The keel is the stiff core of a foamed artificial foot. X points to the toes, Z up the leg's axis from the sole under the ball of the foot; millimetres.

- It encloses an aluminium beam, X −29 to 66, Y ±16, underside Z 26, with a 30 mm hub on the axis up to Z 45.
- A rubber ring stands on it, on a plane at Z 35 on the axis falling 8° toward the heel. Ring: X −36.5 to 40.5, Y ±23.75; its bore, X −21.5 to 23 and Y ±17, must be centred.
- A 25 mm hole from below runs on into the beam, up to Z 33.
- Foam surrounds and must grip it. The outer sole lies at Z 12 under the heel, Z 0 under the ball.
- The toes bend ahead of X 118; nothing stiff there.
- Push-off: 900 N upward at X 90, with a smooth roll-over. Tested at 1,230 N for two million cycles.
- 3,000 a year, low mass.

Ahead of the metal beam the plastic works alone. At the beam's tip, X 66, push-off bends it with 900 × 24 = 21.6 N m. Deck and floor are about 3.5 mm thick there, with 17.4 mm between their middles, so each carries some 1,240 N over 40 mm of width, about 9 MPa. The test's 1,230 N at the same place makes that 29.5 N m, some 1,700 N and about 12 MPa. The inner corners will see more and want a cycle test.

That allows a light truss: a 2.8 mm web down the middle, 2.3 mm diagonal ribs, and open bays on both flanks that the foam fills and grips. The nose ends at X 102, clear of the toe bend, and its underside turns up from X 84 for the roll-over.

I mould it in PA6-GF30 round the beam, with a slide on each side for the bays. Gating at the nose lays the fibres lengthwise. The body is 40 mm wide, so the deck spreads under the ring's sides. A boss 3.5 mm high, with its draft about 0.3 mm smaller all round than the ring's bore, centres the ring.

CAD program (CadQuery, mm):

```python
"""Keel."""

import math
import cadquery as cq

SOLE_HOLE_D = 25
FORGE_DRAFT = 3
FLANGE_REAR, FLANGE_FRONT, FLANGE_W, FLANGE_STRAIGHT = 37, 41, 48.5, 8
LEAD_IN = 0.5
FORK_SEAT = 40
FORK_FOOT_W = 15
SEAT_Z, SEAT_SLOPE = 35, 8  # the ring's seat falls toward the heel, where the stroke is longest
RING_BORE = (-21.5, 23, 34)  # rear, front, width
KEEL_UNDER, KEEL_NOSE_TOP = 23, 23
KEEL_REAR, KEEL_FRONT, KEEL_W = -38, 102, 40
KEEL_PLAN = [(KEEL_REAR, 14), (-26, KEEL_W / 2), (KEEL_FRONT, KEEL_W / 2)]  # one side's corners
KEEL_UNDERSIDE = [(KEEL_REAR, 25), (-24, KEEL_UNDER), (33, KEEL_UNDER), (84, 12), (KEEL_FRONT, 15)]  # it turns up under the ball, so that the foot rolls off it
KEEL_BLENDS = [50, 50, 30]  # under the heel, the arch and the ball
KEEL_CORNER, KEEL_ROUND, INSTEP_X, INSTEP_BLEND = 12, 3, 52, 24
KEEL_WALL, KEEL_RIB, KEEL_DRAFT, BAY_ROUND, WEB_ROUND = 4, 2.3, 0.5, 1.5, 0.6
KEEL_WEB, TONGUE_COVER = 2.8, 1.8  # the web down its middle; the wall between the bays and the insert
KEEL_FLOOR = [2.5, 4, 3]  # under the arch, the ball and the nose
TRUSS_X = [59, 69, 78, 89]  # the diagonal ribs meet the floor and the deck there in turn
BOSS_H, BOSS_PLAY = 3.5, 0.2
INSERT_W, INSERT_CORNER, INSERT_ROUND, INSERT_DRAFT, INSERT_PLAY = 32, 4, 1, 5, 0.1
INSERT_REAR, INSERT_UNDER, INSERT_COVER = -29, 26, 2.4  # its back runs under the ring's seat, at that depth
TONGUE_BEND_X, TONGUE_BLEND, TONGUE_TIP = 38, 30, (66, 30.5, 33.8)  # x where it begins to taper; x, underside and top of its tip
HUB_D, HUB_TOP, HUB_ROUND = 30, 45, 1.5
NUT_SEAT, INSERT_BORE, INSERT_SINK_D = 33, 10.2, 12.6
NUT_SEAT_FILLET = 2.3  # round the washer's seat, where every step bends the insert most
SLOT_W = FORK_FOOT_W + 2 * INSERT_PLAY
RING_X, RING_L = (RING_BORE[0] + RING_BORE[1]) / 2, RING_BORE[1] - RING_BORE[0]
WAYS = (1, -1)
FAR = 150  # reaches past any piece's side


def tan(degrees):
    return math.tan(math.radians(degrees))


SEAT_X_DIR, SEAT_NORMAL = (1, 0, tan(SEAT_SLOPE)), (-tan(SEAT_SLOPE), 0, 1)


def seat_z(x):
    return SEAT_Z + x * tan(SEAT_SLOPE)


def polygon(points):
    return cq.Sketch().face(cq.Wire.makePolygon([cq.Vector(*p) for p in points], close=True))


def border(faces):
    """The edges round a patch of faces."""
    edges = [edge for face in faces for edge in face.Edges()]
    return [edge for edge in edges if sum(edge.isSame(other) for other in edges) == 1]


def flange():
    """Half an ellipse behind the leg's axis and one ahead of it, with a short straight between them."""
    half = FLANGE_W / 2
    return (
        cq.Workplane("XY")
        .moveTo(0, half)
        .ellipseArc(FLANGE_REAR, half, 90, 270)
        .lineTo(FLANGE_STRAIGHT, -half)
        .ellipseArc(FLANGE_FRONT - FLANGE_STRAIGHT, half, -90, 90)
        .close()
        .extrude(FAR)
    )


def over_seat(height=0):
    """All that lies over the ring's seat, or over a plane so far above it."""
    seat = cq.Plane(origin=(0, 0, SEAT_Z), xDir=SEAT_X_DIR, normal=SEAT_NORMAL)
    return cq.Workplane(seat).workplane(offset=height).box(FAR, FAR, FAR, centered=(True, True, False))


def insert_section(beyond=0):
    """The beam along the keel: a heel that runs under the rear of the ring, and a tapered tongue that runs on past its front."""
    tip, tip_under, tip_top = TONGUE_TIP
    back = [(x, seat_z(x) - INSERT_COVER) for x in (TONGUE_BEND_X, INSERT_REAR - beyond)]
    return (
        polygon([(INSERT_REAR - beyond, INSERT_UNDER), (TONGUE_BEND_X, INSERT_UNDER), (tip + beyond, tip_under), (tip + beyond, tip_top), *back])
        .vertices(">>X[1]")
        .fillet(TONGUE_BLEND)
        .reset()
    )


def insert_parting():
    """The plane in which its dies meet, from the middle of its heel to the middle of its tip."""
    ends = sorted((edge.Center() for edge in insert_section().edges("|Y").vals()), key=lambda c: c.x)
    heel, tip = (cq.Vector(c.x, 0, c.y) for c in ends)
    return cq.Plane(origin=(heel + tip) * 0.5, xDir=tip - heel, normal=(tip - heel).cross(cq.Vector(0, 1, 0)))


def bolt_room():
    """What the moulds' pins keep open through the foot: the hole in the sole up to the washer's seat, the stud's bore and the fork's slot.
    The fork is the steel tie from the beam to the leg; its stud takes a washer and nut from below."""
    sink = (INSERT_SINK_D - INSERT_BORE) / 2
    slot = cq.Workplane("XY", origin=(0, 0, FORK_SEAT)).box(SLOT_W, HUB_D, FAR, centered=(True, True, False))
    bore = (
        cq.Workplane("XZ")
        .polyline([(0, NUT_SEAT), (INSERT_BORE / 2, NUT_SEAT), (INSERT_BORE / 2, FORK_SEAT - sink), (INSERT_SINK_D / 2, FORK_SEAT), (0, FORK_SEAT)])
        .close()
        .revolve(360, (0, 0, 0), (0, 1, 0))
    )
    return (
        cq.Workplane("XY")
        .circle(SOLE_HOLE_D / 2)
        .extrude(NUT_SEAT)
        .faces(">Z")
        .edges()
        .fillet(NUT_SEAT_FILLET)
        .union(bore)
        .union(slot)
    )


def insert_body():
    """The insert as it leaves the dies; no sharp edge notches the keel."""
    hub = cq.Workplane("XY", origin=(0, 0, INSERT_UNDER)).circle(HUB_D / 2).extrude(HUB_TOP - INSERT_UNDER, taper=FORGE_DRAFT)
    part = (
        cq.Workplane("XZ", origin=(0, INSERT_W, 0))
        .placeSketch(insert_section(LEAD_IN))
        .extrude(2 * INSERT_W)
        .union(hub)
        .faces("%CONE")
        .edges()
        .filter(lambda e: (e.endPoint() - e.startPoint()).Length < 1e-4)
        .fillet(HUB_ROUND)
    )
    parting = insert_parting()
    plan = cq.Sketch().rect(TONGUE_TIP[0] - INSERT_REAR, INSERT_W).vertices().fillet(INSERT_CORNER).reset()
    die = cq.Workplane(parting).placeSketch(plan).extrude(INSERT_W, taper=INSERT_DRAFT)
    part = part.intersect(die.union(die.rotate(parting.origin, parting.origin + parting.xDir, 180)))
    walls = part.faces().filter(lambda f: any(abs(parting.toLocalCoords(v.Center()).z) < 0.01 for v in f.Vertices())).vals()
    return part.newObject(border(walls)).fillet(INSERT_ROUND)


def keel_side():
    side = polygon([*KEEL_UNDERSIDE, (KEEL_FRONT, KEEL_NOSE_TOP), *((x, seat_z(x)) for x in (INSTEP_X, KEEL_REAR))])
    corners = [*zip(KEEL_UNDERSIDE[1:], KEEL_BLENDS), ((KEEL_FRONT, KEEL_NOSE_TOP), KEEL_WALL)]
    for (x, z), radius in corners:
        side = side.vertices(cq.selectors.NearestToPointSelector((x, z, 0))).fillet(radius).reset()
    return side.vertices(">Y").fillet(INSTEP_BLEND).reset()


def keel_body():
    plan = polygon([*((x, -y) for x, y in KEEL_PLAN), *KEEL_PLAN[::-1]]).vertices().fillet(KEEL_CORNER).reset()
    part = (
        cq.Workplane("XZ", origin=(0, KEEL_W, 0))
        .placeSketch(keel_side())
        .extrude(2 * KEEL_W)
        .intersect(cq.Workplane("XY").placeSketch(plan).extrude(FAR))
    )
    under = part.faces().filter(lambda f: f.normalAt().z < -0.5).vals()
    part = part.newObject(border(under)).fillet(KEEL_ROUND)
    # the deck widens under the ring's sides
    half = [(FLANGE_W / 2 + 1, 0), (FLANGE_W / 2 + 1, -KEEL_RIB), (KEEL_W / 2 - 1, -KEEL_WALL)]
    deck = (
        cq.Workplane(cq.Plane(origin=(0, 0, SEAT_Z), xDir=(0, 1, 0), normal=SEAT_X_DIR))
        .workplane(offset=-FAR)
        .polyline([*half, *((-x, y) for x, y in half[::-1])])
        .close()
        .extrude(2 * FAR)
        .intersect(flange())
    )
    return part.union(deck)


def along(line, x):
    """z of a chain of corners (x, z) at x."""
    (x0, z0), (x1, z1) = next(pair for pair in zip(line, line[1:]) if x <= pair[1][0])
    return z0 + (z1 - z0) * (x - x0) / (x1 - x0)


def keel_bays():
    """The bays on either side of the keel's web, between deck, floor and diagonal ribs. The inner foot's foam fills and grips them."""
    deck = [*((x, seat_z(x)) for x in (KEEL_REAR, INSTEP_X)), (KEEL_FRONT, KEEL_NOSE_TOP)]
    nodes = [cq.Vector(x, along((KEEL_UNDERSIDE, deck)[k % 2], x) + WAYS[k % 2] * KEEL_RIB / 2) for k, x in enumerate(TRUSS_X)]
    floor = [(x, z + wall) for (x, z), wall in zip(KEEL_UNDERSIDE[2:], KEEL_FLOOR)]
    roof = [(KEEL_FRONT, KEEL_NOSE_TOP - KEEL_WEB), *((x, seat_z(x) - KEEL_WALL) for x in (INSTEP_X, floor[0][0]))]
    front = KEEL_FRONT - KEEL_WALL
    cover = insert_section().faces().val().outerWire().offset2D(TONGUE_COVER)[0]
    bays = (
        polygon([*floor, *roof])
        .push([((TONGUE_BEND_X + front) / 2, 0)])
        .rect(front - TONGUE_BEND_X, FAR, mode="i")
        .reset()
        .face(cover, mode="s")
    )
    for a, b in zip(nodes, nodes[1:]):
        middle = (a + b) * 0.5
        angle = math.degrees(math.atan2(b.y - a.y, b.x - a.x))
        bays = bays.push([(middle.x, middle.y)]).rect((b - a).Length + KEEL_WALL, KEEL_RIB, angle, mode="s").reset()

    depth = KEEL_W / 2 + 1 - KEEL_WEB / 2
    solids = []
    for bay in bays.faces().vals():
        if bay.Area() > KEEL_WALL**2:
            mouth = bay.outerWire().offset2D(-BAY_ROUND, "intersection")[0].offset2D(BAY_ROUND, "arc")[0]
            end = mouth.offset2D(-depth * tan(KEEL_DRAFT), "intersection")[0].translate(cq.Vector(0, 0, depth))
            solids.append(cq.Solid.makeLoft([mouth, end]))
    side = cq.Plane(origin=(0, KEEL_W / 2 + 1, 0), xDir=(1, 0, 0), normal=(0, -1, 0))
    return (
        cq.Workplane(obj=cq.Compound.makeCompound(solids).moved(cq.Location(side)))
        .edges("<Y")
        .fillet(WEB_ROUND)
        .mirror("XZ", union=True)
    )


def make_keel():
    """The stiff core, from the heel to the ball: a casing round the insert, whose deck bears the ring, and a truss ahead of it."""
    return (
        cq.Workplane("XY", origin=(RING_X, 0, INSERT_UNDER))  # the boss that centres the ring
        .slot2D(RING_L - 2 * BOSS_PLAY, RING_BORE[2] - 2 * BOSS_PLAY)
        .extrude(HUB_TOP - INSERT_UNDER, taper=KEEL_DRAFT)
        .cut(over_seat(BOSS_H))
        .faces(">Z")
        .edges()
        .chamfer(LEAD_IN)
        .union(keel_body())
        .cut(keel_bays())
        .cut(insert_body())
        .cut(bolt_room())
    )


result = make_keel()
```
